A foil coil is slipped onto a plastic tube from its open end. This part then closes that end and keeps the foil's edges off the steel yoke, 3 mm beyond the winding. Measured from the tube's middle across and from the core leg's rear face forward, the tube is 34.6 mm wide and spans -2.3 to 80.3, with corners of 2.3 mm radius. It stands 2 mm past the winding. The winding is 53.6 mm wide and spans -11.8 to 92.8. An equal coil lies alongside, with the middle between them 30 mm from our axis; a metal floor lies at -16. The coil is varnished afterwards and runs at up to 110 °C. 8,000 are needed yearly.

A flat plate does this job, so it is cut from pressboard on a steel-rule die. Pressboard insulates and soaks up the varnish that fixes it; at 110 °C it must be an aramid grade.

It is 2 mm thick, flush with the end of the tube, which leaves 1 mm to the yoke. The opening is 34.9 x 82.9 mm, 0.15 mm clear of the tube all round, so it slides on by hand yet stays centred.

The outline is 54.6 x 104.6 mm with corners of 9.5 mm radius. It stands 0.5 mm past the winding at both sides and at the rear, and ends 0.5 mm short of it at the front. Beside the other coil it stays 2.7 mm from the middle, so two cheeks keep 5.4 mm apart.

CAD program (build123d, mm):

```python
"""Coil cheek. It closes the bobbin once the winding is on."""

from build123d import *

HEIGHT = 680
LEG = 30
STACK = 78
BOBBIN_PLAY = 0.15
BOBBIN_WALL = 2.3
BOBBIN_FLANGE = 2
COIL_BUILD = 9.5
BAR_T = 3


def level(z):
    """Sketch plane x, y."""
    return Plane.XY.offset(z)


def rect(plane, u0, u1, v0, v1, radius=0):
    with BuildSketch(plane) as sketch:
        with Locations(((u0 + u1) / 2, (v0 + v1) / 2)):
            Rectangle(abs(u1 - u0), abs(v1 - v0))
        if radius:
            fillet(sketch.vertices(), radius)
    return sketch.sketch


def pierce(sketch):
    extrude(sketch, HEIGHT, both=True, mode=Mode.SUBTRACT)


def round_leg(plane, grow, front, radius):
    """The section of a core leg, grown all round, and by more toward the front."""
    return rect(plane, -LEG / 2 - grow, LEG / 2 + grow, -grow, STACK + grow + front, radius)


def coil_flange(plane):
    return round_leg(plane, BOBBIN_WALL + COIL_BUILD + 0.5, BAR_T - 1, COIL_BUILD)


with BuildPart() as cheek:
    extrude(coil_flange(level(0)), BOBBIN_FLANGE)
    pierce(round_leg(level(0), BOBBIN_WALL + BOBBIN_PLAY, 0, BOBBIN_WALL))

result = cheek.part
```
